- Closes the rod end of an air cylinder, guides and seals the rod, and locates the cylinder on its machine.
- Datum: the face the circlip bears on; inwards is positive.
- Barrel: 52 mm seat, with a sloping shoulder down to 51.4 mm at about 4. A 3 mm air hole in the wall at 7 must stay open.
- Circlip 52 x 2: squeezed for fitting, it leaves 39.5 mm inside its lugs.
- Machine plate at -4, with a 38 mm recess 5 mm deep.
- Rod: 20 mm, sliding 5 mm. Its spanner flats come in to -8.5.
- Bought parts to house: bush 20 x 23 x 8, rod seal 20 x 26 (4 mm groove), O-ring 49.5 x 1.5.
- Rubber stop ring 42 x 26 x 2, its free face at 9.5.
- Loads: 10 bar, 5.8 kN in piston stops, 190 N sideways on the bush.
- Fine sanding dust outside. Yearly need: 3,000.

I turn this from 6061-T6 bar, with rim, bush seat and seal groove in one clamping so that the rod runs true to the barrel.

The boss is 38 mm across and 8 mm long: 4 mm to reach the machine plate and 4 mm into its recess. Its root radius is only 0.5 mm, which makes 39 mm at the face, because the squeezed circlip has to pass with 39.5.

From outside, the bore steps through a 22.5 mm mouth, the 26 mm seal groove, a 20.6 mm throat and the 23 mm bush seat. The seal therefore keeps dust from the bush, and the mouth sets it 2 mm inside the boss, clear of the rod's flats.

The 4 mm rim carries the O-ring in a 49.6 mm groove, for 20% squeeze. Inside it a 46 mm spigot leaves a 2.7 mm ring for air, and a recess 1 mm deep holds the rubber.

The part in FreeCAD (millimetres):

```python
"""Front cover. Cover with the boss that carries the rod seal and the bush."""

import math

import FreeCAD as App
import Part
from FreeCAD import Vector

EDGE = 0.3  # broken edges of the turned pieces
SEAT_DEPTH = 8.2  # a cover's rim stops here while its circlip is fitted
CLIP_GROOVE_WIDTH = 2.2
LIP = 2  # body face to circlip groove
COVER_D = 51.9  # 0.1 play in the seat
SPIGOT_D = 46  # air passes round it to the piston
FRONT_SPIGOT = 4.5  # its length
ORING_GROOVE_D = 49.6  # 20% squeeze
ORING_GROOVE_WIDTH = 2
RECESS_D = 42.1  # seat of the bumper
RECESS_DEPTH = 1
BOSS_D = 38  # SDA 50 register
BOSS_PROUD = 4
BOSS_CHAMFER = 0.5
BOSS_FILLET = 0.5  # 39 across at the face; the circlip, squeezed to 51.5, leaves 39.5 inside its lugs
MOUTH_D = 22.5
MOUTH_LENGTH = 2  # the wiper stays 1.7 behind the flats, and 0.7 with the rear bumper pressed flush
ROD_SEAL_D = 26  # groove of a 20 x 26 seal with wiper
ROD_SEAL_GROOVE = 4
THROAT_D = 20.6
THROAT_LENGTH = 1.2
BUSH_D = 23
CLIP_THICKNESS = 2  # GB 893.1, size 52, which goes in round a shaft of up to 38
COVER_DEPTH = LIP + CLIP_THICKNESS
CLIP_GROOVE_END = LIP + CLIP_GROOVE_WIDTH
RIM = SEAT_DEPTH - CLIP_GROOVE_END
FRONT_FLOOR = RIM + FRONT_SPIGOT - RECESS_DEPTH
BOSS_LENGTH = COVER_DEPTH + BOSS_PROUD
SEAL_START = MOUTH_LENGTH - BOSS_LENGTH
BUSH_START = SEAL_START + ROD_SEAL_GROOVE + THROAT_LENGTH

height = RIM + FRONT_SPIGOT

# Half section as (diameter, z); the rim's outer face is at z = 0
section = [
    # Rim and O-ring groove
    (BOSS_D + 2 * BOSS_FILLET, 0),
    (COVER_D - 2 * EDGE, 0),
    (COVER_D, EDGE),
    (COVER_D, (RIM - ORING_GROOVE_WIDTH) / 2),
    (ORING_GROOVE_D, (RIM - ORING_GROOVE_WIDTH) / 2),
    (ORING_GROOVE_D, (RIM + ORING_GROOVE_WIDTH) / 2),
    (COVER_D, (RIM + ORING_GROOVE_WIDTH) / 2),
    (COVER_D, RIM - EDGE),
    (COVER_D - 2 * EDGE, RIM),
    # Spigot and bumper recess
    (SPIGOT_D, RIM),
    (SPIGOT_D, height - EDGE),
    (SPIGOT_D - 2 * EDGE, height),
    (RECESS_D + 2 * EDGE, height),
    (RECESS_D, height - EDGE),
    (RECESS_D, FRONT_FLOOR),
    # Bush seat, throat, seal groove and mouth
    (BUSH_D + 2 * EDGE, FRONT_FLOOR),
    (BUSH_D, FRONT_FLOOR - EDGE),
    (BUSH_D, BUSH_START),
    (THROAT_D, BUSH_START),
    (THROAT_D, SEAL_START + ROD_SEAL_GROOVE),
    (ROD_SEAL_D, SEAL_START + ROD_SEAL_GROOVE),
    (ROD_SEAL_D, SEAL_START),
    (MOUTH_D, SEAL_START),
    (MOUTH_D, EDGE - BOSS_LENGTH),
    (MOUTH_D + 2 * EDGE, -BOSS_LENGTH),
    # Boss
    (BOSS_D - 2 * BOSS_CHAMFER, -BOSS_LENGTH),
    (BOSS_D, BOSS_CHAMFER - BOSS_LENGTH),
    (BOSS_D, -BOSS_FILLET),
]
points = [Vector(diameter / 2, 0, z) for diameter, z in section]

# Fillet between the boss and the rim's face
reach = BOSS_FILLET * math.sqrt(0.5)
middle = Vector(BOSS_D / 2 + BOSS_FILLET - reach, 0, reach - BOSS_FILLET)
fillet = Part.Arc(points[-1], middle, points[0]).toShape()

profile = Part.Wire(Part.makePolygon(points).Edges + [fillet])
cover = Part.Face(profile).revolve(Vector(0, 0, 0), Vector(0, 0, 1), 360)

result = cover
Part.show(result)
```
